A limit switch watches the swinging arm of a gear shaper's stroke drive from a steel post. This part carries the post on the side of the cast base.

Datum: the base's front edge, its side face and its sole. Positions are back from the edge, out from the face, up from the sole.
- Solid iron behind the face: the front wall, 0 to 33 back, and two ribs 26 wide, centred 144 and 226 back at height 220. The rest is hollow.
- Post foot: 128 to 136 back, 14 to 94 out, at height 321. It will be welded on.
- The post's brace lands at the same height, 25 to 128 back, 55 to 63 out.
- A gusset 8 thick will stand under the post.
- Load: about 5 kg, centred some 200 above the foot, shaken by the machine.
- Oil mist.
- 20 needed a year.

The post needs a level shelf 94 mm out from the face, and the base can take screws only at its front wall and two ribs. A single piece of 6 mm S235, cut by laser and folded twice, gives both. It welds readily to the post.

The web lies on the base. It is 283 long, so it spans from the rear rib to the front wall. Three 9 mm holes take M8 screws: two in the wall, 17 back at heights 215 and 281, and one in the rear rib, 226 back at height 220.

The upper flange has its top at 321 and reaches 99 out, which leaves 5 mm beyond the post for a weld. A plain angle would let that flange nod as the post shakes. The lower flange, 146 below the upper one over all, lets the gusset tie the two together under the post. The inside bend radius is 8.

The part in build123d (millimetres):

```python
"""Post channel. X runs forward, with the base's front edge at 1055; Y runs outward, with its side face at 272; Z runs up from its sole."""

from build123d import *

FRONT_FAR = 272
SHELF_X, SHELF_Y, SHELF_Z, SHELF_T, SHELF_BEND = (779, 1062), (FRONT_FAR, 371), (175, 321), 6, 8
CLEAR = {3: 3.4, 4: 4.5, 5: 5.5, 6: 6.6, 8: 9, 10: 11, 12: 13.5, 16: 17.5}
SINK = {3: 6, 4: 8, 5: 10, 6: 11, 8: 14, 10: 18, 12: 20}
CUT = Mode.SUBTRACT
ABOVE, BELOW = (Align.CENTER, Align.CENTER, Align.MIN), (Align.CENTER, Align.CENTER, Align.MAX)
NEAR = Rot(90, 0, 0)
FRONT, FAR, REAR = (Rot(0, 0, angle) * NEAR for angle in (90, 180, 270))


def size(span):
    return abs(span[1] - span[0])


SHELF_SCREWS = [Pos(x, FRONT_FAR + SHELF_T, z) * FAR for x, z in ((1038, 215), (1038, 281), (829, 220))]


def across(axis, span):
    """The sketch plane of a feature that runs along the axis over the span."""
    low, high = sorted(span)
    return {"x": Plane.YZ.offset(low), "y": Plane.XZ.offset(-high), "z": Plane.XY.offset(low)}[axis]


def prism(axis, span, points, radius=0, mode=Mode.ADD):
    plane = across(axis, span)
    with BuildSketch(plane) as outline:
        Polygon(*points, align=None)
        if radius:
            fillet(outline.vertices(), radius)
    extrude(outline.sketch, amount=size(span), dir=plane.z_dir, mode=mode)


def block(x, y, z, radius=0, axis="z", mode=Mode.ADD):
    """A box; its edges along the axis are rounded."""
    span, (a0, a1), (b0, b1) = {"x": (x, y, z), "y": (y, x, z), "z": (z, x, y)}[axis]
    prism(axis, span, [(a0, b0), (a1, b0), (a1, b1), (a0, b1)], radius, mode)


def drill(places, diameter, depth, align=BELOW):
    with Locations(*places):
        Cylinder(diameter / 2, depth, align=align, mode=CUT)


def clear(places, thread, depth, sink=0):
    """Clearance holes under the heads, and counterbores over them."""
    drill(places, CLEAR[thread], depth)
    if sink:
        drill(places, SINK[thread], sink, ABOVE)


with BuildPart() as channel:
    block(SHELF_X, (SHELF_Y[0], SHELF_Y[1] + 20), SHELF_Z, SHELF_BEND + SHELF_T, "x")
    block(SHELF_X, (SHELF_Y[0] + SHELF_T, SHELF_Y[1] + 20), (SHELF_Z[0] + SHELF_T, SHELF_Z[1] - SHELF_T), SHELF_BEND, "x", CUT)
    block(SHELF_X, (SHELF_Y[1], SHELF_Y[1] + 20), SHELF_Z, mode=CUT)
    clear(SHELF_SCREWS, 8, SHELF_T)

result = channel.part
```
